Wanted: a free-running wheel for a light toy car, fitted by a child with bare hands on a table top.

- Axle: plain steel rod, 2 mm, with 0.3 mm chamfers. The wheel is fixed to it, and the rod turns in the car.
- Tyre: a rubber O-ring, 21 mm inside with a 2.5 mm cord, stretched by 5 to 7%. Fitted, it must measure 27 mm outside; its cord is then 2.4 mm.
- At the front axle, measured inward from the rod's end: a soft collar, 3.5 mm long, has to be pushed until its outer face is at 6 mm. The car's axle holder begins at 10 mm.
- The rod's end must not stand out past the wheel.
- Load: 25 N on the tyre when someone leans on the car.
- The wheel must run true enough not to rub, and stay on in play.
- Dry rooms. 80,000 a year.

At 80,000 a year a small mould pays, and it gives the tyre groove and the grip in one piece. PP is tough enough for ribs that the rod flattens. Two slides form the groove, whose 22.2 mm root stretches the O-ring by 5.7% and brings it to 27 mm.

The bore is 2.1 mm and guides the rod. Near the outer face three ribs narrow it to 1.9 mm. They are 3 mm long with a ramp toward the inner end, so the rod enters straight before it meets them. I expect a push of about 40 N, still to be tested.

The bore goes right through the flat outer face. Laid on a table, the wheel takes the rod until its end is flush. The hub is 6 mm long, so it then has pushed the collar exactly to its place.

The rim is 24 mm across and 3.2 mm wide. Inside it is recessed to a 1.6 mm web, which avoids a thick section that would sink.

CAD program (CadQuery, mm):

```python
"""Wheel. z inward from the flat outer face. Laid on that face, it takes the axle until the rod's end meets the table."""

import cadquery as cq

GUIDE_BORE = 2.1
BORE_CHAMFER = 0.3
CRUSH_RIBS = 3
CRUSH_BORE = 1.9  # between the ribs' crests as moulded
CRUSH_RIB_W = 0.3
CRUSH_RIB_L = 3  # from the bore's far end
CRUSH_RIB_RAMP = 1.5
TYRE_SEAT_D = 22.2  # root of the wheel's groove: it stretches the 21 x 2.5 O-ring by 6%
TYRE_CORD = 2.4  # the tyre is drawn stretched, which thins its cord
WHEEL_D = 24
WHEEL_W = 3.2
WHEEL_WEB = 1.6
WHEEL_RECESS_D = 20
WHEEL_HUB_D = 4.8
WHEEL_HUB_L = 6  # a front wheel, pressed flush with the rod's end, pushes its sleeve into place
WHEEL_POCKET_X = 4.5  # two blind holes in the web, from the inside
WHEEL_POCKET_D = 1.6
WHEEL_POCKET_DEPTH = 0.7
DRAFT = 1


def crush_ribs():
    """The ribs of a guide bore, from its far end at z = 0 to a ramp that faces its mouth."""
    crest, root = CRUSH_BORE / 2, GUIDE_BORE / 2 + BORE_CHAMFER
    blades = (
        cq.Workplane("XY")
        .polarArray(GUIDE_BORE / 2, 180 / CRUSH_RIBS, 360, CRUSH_RIBS)
        .rect(GUIDE_BORE / 2, CRUSH_RIB_W)
        .extrude(CRUSH_RIB_L + CRUSH_RIB_RAMP)
    )
    return (
        cq.Workplane("XZ")
        .polyline([(crest, 0), (root, 0), (root, CRUSH_RIB_L + CRUSH_RIB_RAMP), (crest, CRUSH_RIB_L)])
        .close()
        .revolve(360, (0, 0), (0, 1))
        .intersect(blades)
    )


ribs = crush_ribs()
recess = (
    cq.Workplane("XY", origin=(0, 0, WHEEL_W))
    .circle(WHEEL_RECESS_D / 2)
    .extrude(WHEEL_WEB - WHEEL_W, taper=3 * DRAFT)
)
hub = (
    cq.Workplane("XY", origin=(0, 0, WHEEL_WEB))
    .circle(WHEEL_HUB_D / 2)
    .extrude(WHEEL_HUB_L - WHEEL_WEB, taper=2 * DRAFT)
)
# groove for the tyre
groove = (
    cq.Workplane("XZ")
    .moveTo((TYRE_SEAT_D + TYRE_CORD) / 2, WHEEL_W / 2)
    .circle(TYRE_CORD / 2)
    .revolve(360, (0, 0), (0, 1))
)
pockets = (
    cq.Workplane("XY", origin=(0, 0, WHEEL_WEB))
    .polarArray(WHEEL_POCKET_X, 0, 360, 2)
    .circle(WHEEL_POCKET_D / 2)
    .extrude(-WHEEL_POCKET_DEPTH, taper=3 * DRAFT)
)

wheel = (
    cq.Workplane("XY")
    .circle(WHEEL_D / 2)
    .extrude(WHEEL_W)
    .cut(recess)
    .union(hub)
    .edges("%CIRCLE")
    .filter(lambda e: abs(e.Center().z - WHEEL_WEB) < 1e-3)
    .fillet(WHEEL_WEB / 2)
    .cut(groove)
    .cut(pockets)
    .faces(">Z")
    .workplane(origin=(0, 0, 0))
    .hole(GUIDE_BORE)
    .faces(">Z")
    .edges(cq.selectors.RadiusNthSelector(0))
    .chamfer(BORE_CHAMFER)
    .union(ribs)
)

result = wheel
```
